A robotic parcel locker has a base frame and a ceiling frame, each in two halves, and this member closes a long side of the shorter half; one piece should serve front and back, top and bottom, so 600 are needed a year. Measured from its inner end, 60 mm square cross members butt against its inner face at 30, 470, 970, 1,470 and 1,535 mm, and the frame ends at 1,565 mm. In the ceiling, about 600 N of wall panels hang from its top by M5 screws at 136, 820, 1,120 and 1,352 mm, 30 mm in from the outer face; in the base, the panels' foot hooks drop over it and are made for a member 60 mm wide.

The load hardly matters here. If all 600 N hung in the middle of a 500 mm bay, the moment would be 75 N·m, and a 60 x 60 x 3 mm tube with a section modulus of about 12 cm³ would see 6 MPa. The neighbours set the size: at 60 mm, the tube lies flush with the cross members for welding and fits the panels' hooks.

So it is stock square tube in S235, sawn to 1,565 mm and drilled in a jig. Four 7.1 mm holes in the top wall take M5 rivet nuts, because a 3 mm wall is too thin for a good thread. In the base frame these holes stay empty, which costs less than keeping a second piece. The tube is powder coated with its frame after welding, so that the seams are covered too.

CAD program (CadQuery, mm):

```python
"""Short side tube. x is measured from the terminal's middle, so the inner end is at x = 280; the top wall is toward +z."""

import cadquery as cq

RIVET_NUTS = {4: (6.1, 8), 5: (7.1, 9), 6: (9.1, 11), 8: (11.1, 13)}
WIDTH = 3700
COLUMN = 500
WALL_XS = [COLUMN * (k - 3.5) for k in range(8)]
TRIM_T = 3
FACE_X = WIDTH / 2 - TRIM_T
NARROW, WIDE = 532, 984
PANEL_SEAM = WALL_XS[6]
PANEL_SCREW_INSET = 150
SIDE_PANELS = [(s * (PANEL_SEAM + shift), w) for s in (-1, 1) for shift, w in ((-WIDE / 2, WIDE), (NARROW / 2, NARROW))]
MIDDLE_PANEL = (0, NARROW)
SIDE_SCREW_XS = sorted(c + s * (w / 2 - PANEL_SCREW_INSET) for c, w in [*SIDE_PANELS, MIDDLE_PANEL] for s in (-1, 1))
TUBE = 60
TUBE_R = 5
LIGHT_WALL = 3
FRAME_X = FACE_X - 2
JOINT_X = WALL_XS[4] + TUBE / 2


def rounded_bar(x0, x1, size, r):
    return cq.Workplane("YZ", origin=(x0, 0, 0)).rect(size, size).extrude(x1 - x0).edges("|X").fillet(r)


x0 = JOINT_X
x1 = FRAME_X

tube = rounded_bar(x0, x1, TUBE, TUBE_R).cut(rounded_bar(x0, x1, TUBE - 2 * LIGHT_WALL, TUBE_R - LIGHT_WALL))

holes = (
    cq.Workplane("XY", origin=(0, 0, TUBE / 2))
    .pushPoints([(x, 0) for x in SIDE_SCREW_XS if x0 < x < x1])
    .circle(RIVET_NUTS[5][0] / 2)
    .extrude(-LIGHT_WALL)
)

result = tube.cut(holes)
```
